Working in a 50 mm bore at 0.6 MPa, this piston moves a gripper's 14 mm rod by 8.5 mm, and the rod, not the bore, guides it. Measured from its rear face, the rod's end seats at 11.5 mm, a fixed 26 mm boss stops it at 14.5 mm, the front wall stands at 21.5 mm at that stop, and the bore widens from 9.4 mm upward, where no seal may run. It carries a two-lobed seal for a groove 44.8 mm in diameter and 6.5 mm wide and a magnet ring 49 x 38 x 3 mm, and an M8 bolt from behind has a sealed 12.9 mm head, 8 mm high, that may project 1 mm; 600 a year.

It is turned from 6061 and hard anodised. Skirt, grooves and rod seat are cut in one chucking, because the rod seat decides how centrally the seal runs.

At 49.5 mm it clears the bore by 0.25 mm all round, so only the seal touches. The seal groove lies from 2 to 8.5 mm, short of the wider bore, and the magnet groove starts at 10 mm.

The height is 20 mm, which leaves 1.5 mm to the front wall at the stop. A recess 28 mm wide and 5.5 mm deep takes the fixed boss inside the piston and saves that much length. Its floor is the stop face. The rod sits 3 mm deeper in a 14.06 mm seat.

From behind, a 13 mm bore, 7 mm deep, holds the bolt's head and has a 20° bevel for its O-ring. A 4.5 mm web remains to be clamped.

CAD program (CadQuery, mm):

```python
"""Piston. z = 0 is the rear face."""

import math
import cadquery as cq

EDGE = 0.3
LEAD = 0.5
SEAL_LEAD, SEAL_SLOPE = 1.5, 20  # length and angle of the bevels that seals pass
CLEARANCE = {3: 3.4, 4: 4.5, 6: 6.6, 8: 8.5}
BORE = 50
ROD_D = 14
PISTON_H, PISTON_PLAY = 20, 0.5  # the rod carries the piston, and only its seal touches the bore
NEST_D, NEST_H, ROD_SEAT, SEAT_PLAY = 28, 5.5, 3, 0.06
PISTON_GLAND_D = 44.8
PISTON_GLAND_W = 6.5
PISTON_GLAND_Z = 2
MAGNET_ID = 38
MAGNET_H = 3
MAGNET_Z = 10
MAGNET_ROOM = 0.3
BOLT_M = 8
BOLT_BORE = 13
BOLT_SEAT = 7
SEAL_BEVEL = SEAL_LEAD * math.tan(math.radians(SEAL_SLOPE))


def half_section(outline):
    """A sketch to revolve about z, from (diameter, z) corners."""
    return cq.Workplane("XZ").polyline([(d / 2, z) for d, z in outline]).close()


def groove(floor, rim, z, width):
    """The half section of a groove between two diameters, from z upward."""
    return half_section([(floor, z), (rim, z), (rim, z + width), (floor, z + width)])


floor, seat, hole = PISTON_H - NEST_H, ROD_D + SEAT_PLAY, CLEARANCE[BOLT_M]
inside = half_section([(0, 0), (BOLT_BORE + 2 * SEAL_BEVEL, 0), (BOLT_BORE, SEAL_LEAD), (BOLT_BORE, BOLT_SEAT), (hole, BOLT_SEAT),
                       (hole, floor - ROD_SEAT), (seat, floor - ROD_SEAT), (seat, floor - EDGE), (seat + 2 * EDGE, floor),
                       (NEST_D, floor), (NEST_D, PISTON_H - LEAD), (NEST_D + 2 * LEAD, PISTON_H), (0, PISTON_H)])
gland = groove(PISTON_GLAND_D, BORE, PISTON_GLAND_Z, PISTON_GLAND_W)
magnet = groove(MAGNET_ID, BORE, MAGNET_Z, MAGNET_H + MAGNET_ROOM)

result = (
    cq.Workplane("XY")
    .circle((BORE - PISTON_PLAY) / 2)
    .extrude(PISTON_H)
    .edges("%CIRCLE")
    .chamfer(LEAD)
    .cut(inside.revolve(360, (0, 0), (0, 1)))
    .cut(gland.revolve(360, (0, 0), (0, 1)))
    .cut(magnet.revolve(360, (0, 0), (0, 1)))
)
```
